On the leaning front cover of a driverless vehicle, six controls form one group. A separate plate on the cover's face should set that group apart and take the wear of hands. Coordinates are from the face's centreline and its lower crease.

- 22 mm switches to IEC 60947-5-1 pass through plate and cover at (−248, 39), (−200, 39), (−150, 39), (−100, 39), (−150, 85) and (−100, 85). Their nuts clamp from behind.
- The emergency stop, at −248, has a 56 mm collar; the others have 30 mm.
- The face's left edge slants from (−352, 0) to (−215, 112).
- A display frame begins at x −75.
- 100 a year, all alike.

The cover behind is stiff and the switch nuts clamp everything, so the plate carries no load of its own. 1 mm aluminium 5052 is enough; it is laser cut, powder coated black and bonded to the cover.

The outline follows what surrounds it. It runs from x −278 to −81 and from 5 to 106 mm above the crease, so the stop's collar keeps 2 mm of plate at the left and 6 mm stay free to the display frame. The upper left corner is cut from (−278, 55) to (−212, 106), because a square one would hang over the slanting edge of the face. Radii of about 30 mm at the left follow the stop's round collar.

Six holes of 22.3 mm take the switches. The edges are brushed to 0.3 mm, since hands pass over them all day.

The model, in FreeCAD:

```python
"""Control plate."""

import math
import FreeCAD as App
import Part
from FreeCAD import Vector

EDGE_BREAK, HAND_HOLE = 0.3, 400  # brushed off the edges of sheets that hands meet and that can't be tumbled; the girth from which an opening counts
PANEL_HOLE = 22.3  # IEC 60947-5-1
BUTTONS = {"stop": (-248, 39), "start": (-200, 39), "route": (-150, 39), "lift": (-100, 39), "mode": (-150, 85), "reset": (-100, 85)}  # up the face from its crease
CONTROL_PLATE = (-278, -81, 5, 106, -212)


def outline(*corners):
    """A face through corners (u, v, radius), each rounded to its radius."""
    points = [Vector(u, v, 0) for u, v, radius in corners]
    arcs = []
    for i, (u, v, radius) in enumerate(corners):
        corner = points[i]
        back = (points[i - 1] - corner).normalize()
        ahead = (points[(i + 1) % len(points)] - corner).normalize()
        half = back.getAngle(ahead) / 2
        setback = radius / math.tan(half)
        middle = corner + (back + ahead).normalize() * (radius / math.sin(half) - radius)
        arcs.append((corner + back * setback, middle, corner + ahead * setback))
    edges = []
    for i, arc in enumerate(arcs):
        edges.append(Part.LineSegment(arcs[i - 1][2], arc[0]).toShape())
        edges.append(Part.Arc(*arc).toShape())
    return Part.Face(Part.Wire(edges))


def break_edges(sheet, size, girth=HAND_HOLE):
    """Chamfers a sheet's outline and large openings on both faces."""
    faces = [face for face in sheet.Faces if face.BoundBox.ZLength < 0.01]
    wires = [wire for face in faces for wire in face.Wires if wire.isSame(face.OuterWire) or wire.Length > girth]
    return sheet.makeChamfer(size, [edge for wire in wires for edge in wire.Edges])


left, right, bottom, top, shoulder = CONTROL_PLATE
plate = outline((left, bottom, 30), (right, bottom, 1), (right, top, 1), (shoulder, top, 3), (left, bottom + 50, 28)).extrude(Vector(0, 0, 1))
plate = plate.cut([Part.makeCylinder(PANEL_HOLE / 2, 1, Vector(x, y, 0)) for x, y in BUTTONS.values()])

result = break_edges(plate, EDGE_BREAK)
Part.show(result)
```
